Behind a router's gantry beam runs a cable chain, and its lower run needs something to lie on. That is this part. 150 a year.

Take the middle of the beam's length, and a height 100 mm below its top, as zero. The beam's back is flat, 1570 mm long, with five M5 threads at 330 mm pitch, 75 mm below zero. The chain is 52 mm wide and 36 mm high. It stands on a level 57 mm below zero, with its middle 39 mm behind the beam. Its fixed end is at mid-length, held by two M4 screws 45 mm apart from front to back. From there the chain lies to the left, as far as 640 mm. A 25 mm bundle of leads comes in from the right-hand end to the same fixed end. The chain must not wander off backward as it rolls. Weight on the part is under 30 N, in dusty air.

The chain needs a flat floor, a fence behind it and a way to hang on the beam. One strip of 2 mm galvanised sheet with two folds does all three. A 28 mm flange turns down against the beam and takes five M5 screws. The floor reaches 75 mm back, and a 25 mm lip turns up at its rear edge.

With the chain 39 mm behind the beam, 13 mm is free in front of it and 8 mm before the lip. That lets it roll without rubbing, yet it can't fall off.

The length is 1400 mm: 700 mm to the left supports the lower run to its furthest point, and the right half carries the incoming bundle. Two 5.4 mm holes at mid-length take press-in M4 nuts, so the end link is fixed from above with no loose nut to hold underneath.

CAD program (CadQuery, mm):

```python
"""X tray. The origin is on the beam's back, at the height of the tray's floor."""

import cadquery as cq

CLEARANCE = {3: 3.4, 4: 4.5, 5: 5.5, 6: 6.6, 8: 9, 10: 11}
CLINCH_HOLE = 5.4  # self-clinching nut M4
CHAIN_SCREWS = 45
BEAM_DEPTH = 115
TRAY_T = 2
X_TRAY_L, X_TRAY_W = 1400, 75
X_TRAY_FLANGE, X_TRAY_LIP = 28, 25
X_TRAY_SCREWS_PITCH, X_TRAY_SCREWS_COUNT, X_TRAY_SCREWS_Z = 330, 5, -18
X_CHAIN_Y = 154

near = cq.selectors.NearestToPointSelector
inner_bends = near((0, X_TRAY_W - TRAY_T, 0)) + near((0, TRAY_T, -TRAY_T))
outer_bends = near((0, 0, 0)) + near((0, X_TRAY_W, -TRAY_T))

trough = (
    cq.Workplane("YZ")
    .polyline([
        (X_TRAY_W - TRAY_T, X_TRAY_LIP),
        (X_TRAY_W - TRAY_T, 0),
        (0, 0),
        (0, -X_TRAY_FLANGE),
        (TRAY_T, -X_TRAY_FLANGE),
        (TRAY_T, -TRAY_T),
        (X_TRAY_W, -TRAY_T),
        (X_TRAY_W, X_TRAY_LIP),
    ])
    .close()
    .extrude(X_TRAY_L / 2, both=True)
)
# Inner radii are one thickness.
trough = trough.edges("|X").edges(inner_bends).fillet(TRAY_T)
trough = trough.edges("|X").edges(outer_bends).fillet(2 * TRAY_T)

trough = (
    trough.copyWorkplane(cq.Workplane("XZ"))
    .center(0, X_TRAY_SCREWS_Z)
    .rarray(X_TRAY_SCREWS_PITCH, 1, X_TRAY_SCREWS_COUNT, 1)
    .hole(CLEARANCE[5], TRAY_T)
)
trough = (
    trough.copyWorkplane(cq.Workplane("XY"))
    .center(0, X_CHAIN_Y - BEAM_DEPTH)
    .rarray(1, CHAIN_SCREWS, 1, 2)
    .hole(CLINCH_HOLE, TRAY_T)
)

result = trough
```
